You have the robot's front body panel, which presents the touchscreen to a standing person. Dimensions are forward of the column's axis, to each side, and up from the floor.

The screen is tilted back 32 degrees and sunk 5 behind the panel's face; the centre of its glass is 220.3 forward and 276.4 up. Its black surround is to lie flush in the panel; its corners are 88 aside at 243 up, 131 at 319, and 104 at 316. Corner pods border the panel 158 aside at its foot (124 up), 153 at mid-height and 138 at the rim. Two ABS blocks bonded inside take the lower screws, 132 aside and 189 forward; their faces follow a 457 radius about an axis 231 behind the column. Under the rim goes an ABS rail whose top is at 319. The deck's edge, 309 to 312 up and so beside the 15 high rail, lies 171 forward at the middle and 142 at 130 aside.

The bumper below must touch things first, so stay within 250 forward. Indoor use, wiped daily, 60 a year.

The panel has to agree with plain curved neighbours at its edges and still carry a screen at 32 degrees. A plain dome leans only about 20 degrees at that height. So I start from a dome of 460 mm radius and raise a hood on its middle that fades out toward both edges. The hood's furthest point is about 247 mm forward, behind the 250 limit.

White ABS sheet, 4 mm, is vacuum-formed over one form, which suits 60 a year and a soft shape like this. Forming thins the sheet: the middle section runs 239 mm from the foot to the rim's end over a straight 206, which alone takes 4 mm to 3.4, and the form's sides take it to about the 3 mm drawn. It also bonds by solvent to the ABS rail and blocks, so no fastener shows.

The router trims the edges and cuts the window. The window's lower corners have a 28 mm radius; its upper tips keep 1.6 mm, the cutter's own radius. The top turns inward as a rim at 322 mm, 3 mm thick, which lies on the rail and ends flush with it. In plan that is 1 mm from the deck's edge, which leaves room for a seal; the deck's top lies 7 mm below the rim's underside, so the seal presses on the rail.

CAD program (CadQuery, mm):

```python
"""Front shell."""

import math
import cadquery as cq

WALL = 3
DOME_BACK = 231  # each panel is turned about an axis this far behind the column
DOME_R, DOME_BOW, DOME_WIDEST = 460, 432, 128
SHELL_Z, RIM_Z, RIM_R = 124, 322, 6
SHELL_HALF = (158, 153, 138)  # half width at foot, middle and rim
BROW_INNER = (172, 140)  # inner edge of the front rim: how far ahead at its middle and at its ends
HOOD = [(110, 0, 0), (140, 0, 0), (170, 7, 5), (205, 19, 25), (238, 31, 52), (252, 30, 58), (280, 22, 68), (306, 17, 76), (322, 19, 78), (340, 21, 78)]  # z, rise above the dome, half width of the full rise
SURROUND_TIP, SURROUND_SHOULDER, SURROUND_FOOT, SURROUND_R = (131, 319), (104, 316), (88, 243), 28
RAIL_HALF = 137.5


def mirrored(points):
    """The left half of an outline whose right half is given."""
    return [(-x, y) for x, y in reversed(points)]


def through(rows, z, column):
    """One column of a table of rows, read at the height z on a smooth curve."""
    k = max(i for i in range(len(rows) - 1) if i == 0 or rows[i][0] <= z)
    rates = [(b[column] - a[column]) / (b[0] - a[0]) for a, b in zip(rows, rows[1:])]
    slopes = [rates[0], *(2 * p * q / (p + q) if p * q > 0 else 0 for p, q in zip(rates, rates[1:])), rates[-1]]
    step = rows[k + 1][0] - rows[k][0]
    t = (z - rows[k][0]) / step
    return (1 - t) ** 2 * ((1 + 2 * t) * rows[k][column] + t * step * slopes[k]) + t * t * ((3 - 2 * t) * rows[k + 1][column] + (t - 1) * step * slopes[k + 1])


def dome_radius(z):
    return DOME_R - DOME_BOW + math.sqrt(DOME_BOW ** 2 - (z - DOME_WIDEST) ** 2)


def hood_front(x, z):
    """How far ahead of the column the front shell's face lies: the dome, and on it the hood that carries the screen."""
    full = through(HOOD, z, 2)
    edge = SHELL_HALF[0] + (SHELL_HALF[2] - SHELL_HALF[0]) * ((z - SHELL_Z) / (RIM_Z - SHELL_Z)) ** 2
    t = min(max((abs(x) - full) / (edge + 6 - full), 0), 1)
    return math.sqrt(dome_radius(z) ** 2 - x * x) - DOME_BACK + through(HOOD, z, 1) * (1 - t * t) ** 2


def hood_inside(x, z, inset):
    """The same for the surface that lies so far behind the face, square to it."""
    u, v = x, z
    for _ in range(4):
        normal = cq.Vector(hood_front(u - 0.5, v) - hood_front(u + 0.5, v), 1, hood_front(u, v - 0.5) - hood_front(u, v + 0.5)).normalized() * inset
        u, v = x + normal.x, z + normal.z
    return hood_front(u, v) - normal.y


def front_body(inset, foot=SHELL_Z - 6):
    sections = [
        cq.Workplane("XY", origin=(0, 0, z))
        .spline([(x, -hood_inside(x, z, inset)) for x in range(-180, 181, 20)])
        .lineTo(180, -100)
        .lineTo(-180, -100)
        .close()
        .val()
        for z in range(88, 341, 14)
    ]
    slab = cq.Workplane("XY", origin=(0, 0, foot)).rect(400, 600).extrude(RIM_Z - inset - foot)
    return (
        cq.Workplane(obj=cq.Solid.makeLoft(sections))
        .intersect(slab)
        .faces(">Z")
        .edges("<Y")
        .fillet(RIM_R - inset)
    )


shell_edge = (
    cq.Workplane("XZ")
    .moveTo(SHELL_HALF[0], SHELL_Z)
    .threePointArc((SHELL_HALF[1], (SHELL_Z + RIM_Z) / 2), (SHELL_HALF[2], RIM_Z - RIM_R))
    .lineTo(SHELL_HALF[2], RIM_Z + 5)
    .lineTo(-SHELL_HALF[2], RIM_Z + 5)
    .lineTo(-SHELL_HALF[2], RIM_Z - RIM_R)
    .threePointArc((-SHELL_HALF[1], (SHELL_Z + RIM_Z) / 2), (-SHELL_HALF[0], SHELL_Z))
    .close()
    .extrude(300)
)

behind = (
    cq.Workplane("XY", origin=(0, 0, RIM_Z - 15))
    .moveTo(-170, -BROW_INNER[1])
    .lineTo(-RAIL_HALF, -BROW_INNER[1])
    .threePointArc((0, -BROW_INNER[0]), (RAIL_HALF, -BROW_INNER[1]))
    .lineTo(170, -BROW_INNER[1])
    .lineTo(170, 0)
    .lineTo(-170, 0)
    .close()
    .extrude(20)
)

corners = [SURROUND_FOOT, SURROUND_TIP, SURROUND_SHOULDER]
surround_outline = (
    cq.Sketch()
    .polygon([*corners, *mirrored(corners), corners[0]])
    .vertices("<Y")
    .fillet(SURROUND_R)
    .reset()
    .vertices(">Y")
    .fillet(1.6)  # the tips keep the cutter's radius
    .reset()
)

result = (
    front_body(0)
    .cut(front_body(WALL, SHELL_Z - 10))
    .intersect(shell_edge)
    .cut(behind)
    .cut(cq.Workplane("XZ").placeSketch(surround_outline).extrude(300))
)
```
